- In a hand plane, this links an adjusting screw to the sliding iron block that carries the cutter, and moves the block both ways.
- Datum: the axis of its fixing screw, square to the block's flat back. The screw has a 5.56 mm thread and a 9 mm head.
- The adjusting screw runs parallel, 13.5 mm below. It has a neck 6 mm in diameter in a groove 1.85 mm wide, between 11 mm collars.
- As the block slides, the neck shifts 0.25 mm up or down.
- Force along the adjusting screw: allow 80 N.
- Room: a wheel hub passes 8 mm above the datum, and the floor is 22 mm below.
- Indoors, sometimes damp. 8,000 a year.

A flat plate does this, so it is pierced and blanked in one die from 1.5 mm DC01 and blackened. In the 1.85 mm groove that leaves 0.35 mm of play.

The top is a 13 mm round about a 6 mm hole. The lower end is an open fork, so the block can be lowered onto the adjusting screw after that screw is in place. The slot is 6.4 mm wide for the 6 mm neck. Its round root lies 9.5 mm from the fixing screw, 1 mm clear of the neck, which covers the 0.25 mm shift. The tines run on to 17.5 mm, past the middle of the neck.

Bending is worst at the edge of the fixing screw's head: 80 N × 9 mm on 13 × 1.5²/6 = 4.9 mm³ gives about 150 MPa, which soft steel stands.

CAD program (FreeCAD, mm):

```python
"""Tab."""

import FreeCAD as App
import Part
from FreeCAD import Vector

TAB_W = 13
TAB_T = 1.5
TAB_L, TAB_HOLE, TAB_FORK, TAB_FORK_ROOT, TAB_TIP_R = 17.5, 6, 6.4, 9.5, 0.8

r = TAB_W / 2
f = TAB_FORK / 2
root_x = TAB_FORK_ROOT + f  # centre of the round fork root

outline = [
    Part.Arc(Vector(0, r, 0), Vector(-r, 0, 0), Vector(0, -r, 0)),
    Part.LineSegment(Vector(0, -r, 0), Vector(TAB_L, -r, 0)),
    Part.LineSegment(Vector(TAB_L, -r, 0), Vector(TAB_L, -f, 0)),
    Part.LineSegment(Vector(TAB_L, -f, 0), Vector(root_x, -f, 0)),
    Part.Arc(Vector(root_x, -f, 0), Vector(TAB_FORK_ROOT, 0, 0), Vector(root_x, f, 0)),
    Part.LineSegment(Vector(root_x, f, 0), Vector(TAB_L, f, 0)),
    Part.LineSegment(Vector(TAB_L, f, 0), Vector(TAB_L, r, 0)),
    Part.LineSegment(Vector(TAB_L, r, 0), Vector(0, r, 0)),
]
tab = Part.Face(Part.Wire([g.toShape() for g in outline])).extrude(Vector(0, 0, TAB_T))

# upright edges at the fork tips
tips = [
    e
    for e in tab.Edges
    if e.BoundBox.XMin > TAB_L - 0.1 and e.BoundBox.ZLength > TAB_T / 2
]
tab = tab.makeFillet(TAB_TIP_R, tips)
tab = tab.cut(Part.makeCylinder(TAB_HOLE / 2, TAB_T + 2, Vector(0, 0, -1)))

result = tab
Part.show(result)
```
